Close the underside of a sewer crawler's hull. The hull is filled to 1 bar, and the cover scrapes over rubble.

Datum: the hull's centre at the middle axle; x across, y to the rear.

The opening is 87 mm wide, from y −174 to 194, with 10.5 mm corners. The hull's underside is 110 mm wide, with 1 mm chamfers along its sides, and is flat from y −188 to 206. It has M4 threads, 7.5 mm deep, at x ±50.5 for y ±24, ±102 and ±180, and at (0, −182) and (0, 201).

A locating transmitter sits inside on the cover, centred at (−23, −125). Its foot, 35 x 87 mm, brings its own seal. Its keel, 17.4 x 55.4 mm with 4.7 mm corners, reaches 16 mm below the foot and must stand at least 10 mm outside the metal. M3 threads are in the foot, 33 mm before and behind its centre.

Yearly number: 120.

At 1 bar about 3.4 kN presses on the cover, or 245 N on each of its 14 screws. Between the screw rows, 101 mm apart, a 4 mm plate of 6061-T6 bends at 0.75 x 0.1 x 101²/4² = 48 MPa away from the window. That leaves strength for scrapes, and the keel still stands out 12 mm.

The part is cut from plate of its own thickness on a vacuum table, so neither face needs milling. It is anodised, 109 mm wide and 394 mm long, within the hull's outline.

An O-ring groove, 2.7 mm wide and 1.5 mm deep for 2 mm cord, runs 1.2 mm outside the opening and inside the side screws. The 18 x 56 mm window gives the keel 0.3 mm all round. The face round it stays plain, because the transmitter seals there.

The model, in FreeCAD:

```python
"""Bottom cover."""

import FreeCAD as App
import Part
from FreeCAD import Vector

DOWN = Vector(0, 0, -1)
BOTH = (1, -1)
CLEAR = {1.6: 1.9, 2: 2.4, 2.5: 2.9, 3: 3.4, 4: 4.5, 5: 5.5, 6: 6.6, 8: 9}
GROOVE_W = 2.7
GROOVE_DEEP = 1.5


def clearance(at, way, d, depth):
    return Part.makeCylinder(CLEAR[d] / 2, depth, at, way)


def oblong(half, start, end, r, bottom, top):
    """A flat block, symmetric across its first axis, with corner radius r."""
    block = Part.makeBox(2 * half, end - start, top - bottom, Vector(-half, start, bottom))
    corners = [e for e in block.Edges if e.BoundBox.ZLength > (top - bottom) / 2]
    return block.makeFillet(r, corners)


DECK = 50
NOSE_Y = -208
TAIL_Y = 210
NOSE_BEVEL = 20
TAIL_BEVEL = 4
ROOM_HALF = 43.5
ROOM_FRONT = -174
ROOM_REAR = 194
ROOM_R = 10.5
SEAL_LAND = 2.5
COVER_T, COVER_HALF, COVER_R = 4, 54.5, 6
SONDE = (-23, -125)
SONDE_WINDOW = (18, 56)
SONDE_SCREW_Y = 33
COVER_SCREWS = [*[(s * 50.5, t * y) for y in (24, 102, 180) for s in BOTH for t in BOTH], (0, -182), (0, 201)]


def motor_room(grow, bottom, top):
    return oblong(ROOM_HALF + grow, ROOM_FRONT - grow, ROOM_REAR + grow, ROOM_R + grow, bottom, top)


def seal_groove(opening, start, end, land=SEAL_LAND, width=GROOVE_W):
    """The O-ring groove that runs round an opening."""
    outer, inner = (opening(land + s * width / 2, start, end) for s in BOTH)
    return outer.cut(inner)


SONDE_SCREWS = [(SONDE[0], SONDE[1] + s * SONDE_SCREW_Y) for s in BOTH]
BOTTOM_COVER_BORES = [clearance(Vector(x, y, -DECK), DOWN, d, COVER_T) for d, spots in ((4, COVER_SCREWS), (3, SONDE_SCREWS)) for x, y in spots]


def sonde_window(bottom, top):
    """The opening through which the sonde's keel stands out of the hull."""
    window = oblong(SONDE_WINDOW[0] / 2, -SONDE_WINDOW[1] / 2, SONDE_WINDOW[1] / 2, 5, bottom, top)
    return window.translated(Vector(*SONDE, 0))


cover = oblong(COVER_HALF, NOSE_Y + NOSE_BEVEL, TAIL_Y - TAIL_BEVEL, COVER_R, -DECK - COVER_T, -DECK)
cover = cover.cut(seal_groove(motor_room, -DECK - GROOVE_DEEP, -DECK))
cover = cover.cut(sonde_window(-DECK - COVER_T, -DECK))
cover = cover.cut(BOTTOM_COVER_BORES)

result = cover.removeSplitter()
Part.show(result)
```
